At the heel of a walking robot's foot a hydraulic cylinder pushes with 3.4 kN and pulls with 2.9 kN, through a rod end that turns on a pin 22 mm above the 6 mm sole plate and leans from 10° back to 42° forward, and up to 22° to either side as the ankle rolls. The rod end's head is a ball of 13 mm radius, cut flat on both sides to 9 mm wide, and, with its spacers, fills 20 mm along the pin, which is an 8 mm shoulder screw put in from the foot's outer side, with a 30 mm shoulder, a 13 mm head and an M6 thread. From the point on the sole under the middle of the rod end's head, the plate has holes for M5 screws 15 mm to each side along the pin, and 4 mm dowels 7 mm ahead and behind, standing 6 mm proud; two a year.

This fork has to be low and still let the head turn. With the pin at 22 mm and a head of 13 mm radius, an 8 mm floor leaves 1 mm under the head. The slot is 20.1 mm wide and open front and back, so the rod end can lean. The head's flats have a radius of √(13² − 4.5²) = 12.2 mm, so at 22° sideways their edge reaches 12.2 × sin 22° + 4.5 × cos 22° = 8.7 mm from the middle, and the cheeks stand at 10.05 mm.

I mill it from 7075-T6, because the screw's shoulder goes only 4 mm into the far cheek: half the push gives 1718 / (8 × 4) = 54 MPa there. The far cheek is 14 mm thick, which leaves 10 mm for the M6 thread. The near cheek is 10 mm, with a 14 mm recess 4 mm deep for the screw's head.

The foot is 24 mm wide, against tipping when the cylinder pulls at a slant. M5 threads run 11.5 mm up into the cheeks, where there is height for them. The dowel holes, reamed to 4.03 mm, go through the floor.

CAD program (build123d, mm):

```python
"""Heel clevis."""

import math
from collections import namedtuple
from build123d import *

PITCH = {3: 0.5, 4: 0.7, 5: 0.8, 6: 1, 8: 1.25, 10: 1.5}  # ISO 261
LEAD = 0.5  # lead-in of seats, bores and shaft ends
DOWEL_D, DOWEL_L = 4, 12
DOWEL_HOLE = DOWEL_L / 2 + 1
DOWEL_SLIP = DOWEL_D + 0.03  # reamed oversize in its mate: the play takes up what the distance of a pair scatters on the mill
M5_DEEP = 11.5
Bearing = namedtuple("Bearing", "bore d wide ring ball lip")  # wide, ring: the inner and the outer ring's width; lip: the bore of the shoulder behind the outer ring
CLEVIS_BEARING = Bearing(8, 19, 11, 6, 16, 17.5)  # GEH 8, C0 21 kN: in the rod ends in clevises
BASE_Z = 36  # from the base's face to the axes
HEEL_PIN_Z = 22
CLEVIS_SCREW, CLEVIS_DOWEL, CLEVIS_THREAD, SIDE_PLAY = 15, 7, 6, 0.1
PIN_D, PIN_SEAT, PIN_HEAD_ROOM = CLEVIS_BEARING.bore, 4, 14  # ISO 7379; the shoulder goes so far into the far cheek
CLEVIS = dict(high=BASE_Z, wide=24, nose=10, floor=9, gap=20, near=10, far=14, pin=30)
HEEL_CLEVIS = CLEVIS | dict(high=HEEL_PIN_Z, floor=8)
UP, DOWN = (Align.CENTER, Align.CENTER, Align.MIN), (Align.CENTER, Align.CENTER, Align.MAX)
Y = Vector(0, 1, 0)
Z = Vector(0, 0, 1)


def at(point, out=Z, x=None):
    """A place whose z points along out."""
    return Plane(point, x_dir=x, z_dir=out).location


def bore(d, depth, lead=0.0):
    """A hole from each current place, down its z."""
    Cylinder(d / 2, depth, align=DOWN, mode=Mode.SUBTRACT)
    if lead:
        Cone(d / 2, d / 2 + lead, lead, align=DOWN, mode=Mode.SUBTRACT)


def tap(d, depth, pitch=None):
    """A blind thread, with its core hole running on."""
    pitch = pitch or PITCH[d]
    bore(d, depth)
    bore(round(d - pitch, 1), depth + 2.5 * pitch)


def tangent(a, b):
    """The outward normal of the edge that runs anticlockwise from circle a to circle b, each (x, y, r)."""
    run = Vector(b[:2]) - Vector(a[:2])
    return run.normalized().rotate(Axis.Z, -math.degrees(math.acos((a[2] - b[2]) / run.length)))


def outline(circles, plane=Plane.XY, less=0.0):
    """A face whose edge runs anticlockwise round circles (x, y, r): r = 0 is a corner, a negative r a hollow."""
    ring = [(x, y, r - less) for x, y, r in circles]
    edges = [(Vector(a[:2]) + tangent(a, b) * a[2], Vector(b[:2]) + tangent(a, b) * b[2]) for a, b in zip(ring, ring[1:] + ring[:1])]
    with BuildSketch(plane) as face:
        with BuildLine():
            for (start, end), (following, _) in zip(edges, edges[1:] + edges[:1]):
                Line(start, end)
                if (following - end).length > 1e-6:
                    TangentArc(end, following, tangent=end - start)
        make_face()
    return face.sketch


def mount_holes(y, x=0):
    """Screws and dowels of a clevis."""
    return [(x, y + s * CLEVIS_SCREW) for s in (-1, 1)], [(x + s * CLEVIS_DOWEL, y) for s in (-1, 1)]


def pin_hole(gap, near, pin, thread):
    """For a shoulder screw, from the near cheek's face: the shoulder bears in both cheeks, and the thread only holds it in."""
    seat = near + gap + SIDE_PLAY / 2 + PIN_SEAT
    sunk = near + gap + PIN_SEAT - pin
    if sunk:
        bore(PIN_HEAD_ROOM, sunk)
    bore(PIN_D, seat, 0 if sunk else LEAD)
    bore(CLEVIS_THREAD, near + gap + thread)


def clevis(high, wide, nose, floor, gap, near, far, pin):
    """A fork on z = 0 for a rod end; its shoulder screw comes from +y."""
    screws, dowels = mount_holes(0)
    with BuildPart() as block:
        side = outline([(wide / 2, 0, 0), (0, high, nose), (-wide / 2, 0, 0)], Plane.XZ.offset(-gap / 2 - near))
        extrude(side, near + gap + far, dir=-Y)
        with Locations((0, 0, floor)):
            Box(wide + 2, gap + SIDE_PLAY, high + nose, align=UP, mode=Mode.SUBTRACT)
        with Locations(at((0, gap / 2 + near, high), Y)):
            pin_hole(gap, near, pin, far)
        with Locations(*[at((x, y, 0), -Z) for x, y in screws]):
            tap(5, M5_DEEP)
        with Locations(*[at((x, y, 0), -Z) for x, y in dowels]):
            bore(DOWEL_SLIP, floor if floor < 2 * DOWEL_HOLE else DOWEL_HOLE)
    return block.part


result = clevis(**HEEL_CLEVIS)
```
